Two propeller blades must swing open when the shaft turns and fold aft when it stops. This part carries both. Datum: the shaft's axis, and the floor of the backplate's slot, on which the part rests.

1. Blade roots are 8 mm wide, with a 3 mm pivot screw square to the shaft and a heel that reaches 4 mm inward from the pivot. Pivots: 23.5 mm from the axis, 4.5 mm above the slot's floor.
2. The opened blade must stop against this part.
3. A threaded stem, 8 mm across, passes through the middle. Washer and nut clamp this part from 9 mm above the slot's floor.
4. The backplate has a slot 14.1 mm wide and 2 mm deep across its face, to drive it.
5. Each blade pulls outward with 740 N at 9,000 rpm. Drive torque is 0.68 N m; the nut is tightened with 6 N m while this part is held.
6. Grit and rain. 1,000 a year.

At 740 N per blade, a loose blade is the failure to avoid, so the yoke is milled from one block of aluminium 7075-T6. It is 56 mm long, 14 mm wide and 9 mm thick, and its width drops into the backplate's slot with 0.1 mm of play.

A fork at each end, 8.3 mm wide, takes the blade root and leaves two cheeks of 2.85 mm. Beside the 3.1 mm pivot hole they offer 2 x 2.85 x 5.9 = 34 mm², so the pull makes 22 MPa. The screw bears on the cheeks with 43 MPa. Both are low for this alloy, which leaves room for fatigue and grit.

The fork's floor lies 4.15 mm inward of the pivot, 0.15 mm from the blade's heel, and serves as the stop. The ends are rounded about the pivots. The 8.1 mm bore has a small lead-in on the nut's side.

The model, in CadQuery:

```python
"""Yoke."""

import cadquery as cq

MOUTH = 0.4
STEM_D = 8
YOKE_L, YOKE_W, YOKE_T, PIVOT_R = 56, 14, 9, 23.5
ROOT_W = 8
PIVOT_D = 3
HEEL_PLAY = 0.15
FORK_X, FORK_W, PIVOT_HOLE, YOKE_BORE = PIVOT_R - ROOT_W / 2 - HEEL_PLAY, ROOT_W + 0.3, PIVOT_D + 0.1, STEM_D + 0.1


def make_yoke():
    """The blades' heels stop against the floors of its forks.
    The origin is on the shaft's axis at mid-thickness, 4.5 above the floor of the backplate's slot; +z points to the nut."""
    forks = cq.Workplane("XY").rarray(2 * FORK_X + 20, 1, 2, 1).box(20, FORK_W, 2 * YOKE_T)
    return (
        cq.Workplane("XZ")
        .slot2D(YOKE_L, YOKE_T)
        .pushPoints([(-PIVOT_R, 0), (PIVOT_R, 0)])
        .circle(PIVOT_HOLE / 2)
        .extrude(YOKE_W / 2, both=True)
        .faces(">Z")
        .workplane(origin=(0, 0, 0))
        .cskHole(YOKE_BORE, YOKE_BORE + 2 * MOUTH, 90)
        .cut(forks)
    )


result = make_yoke()
```
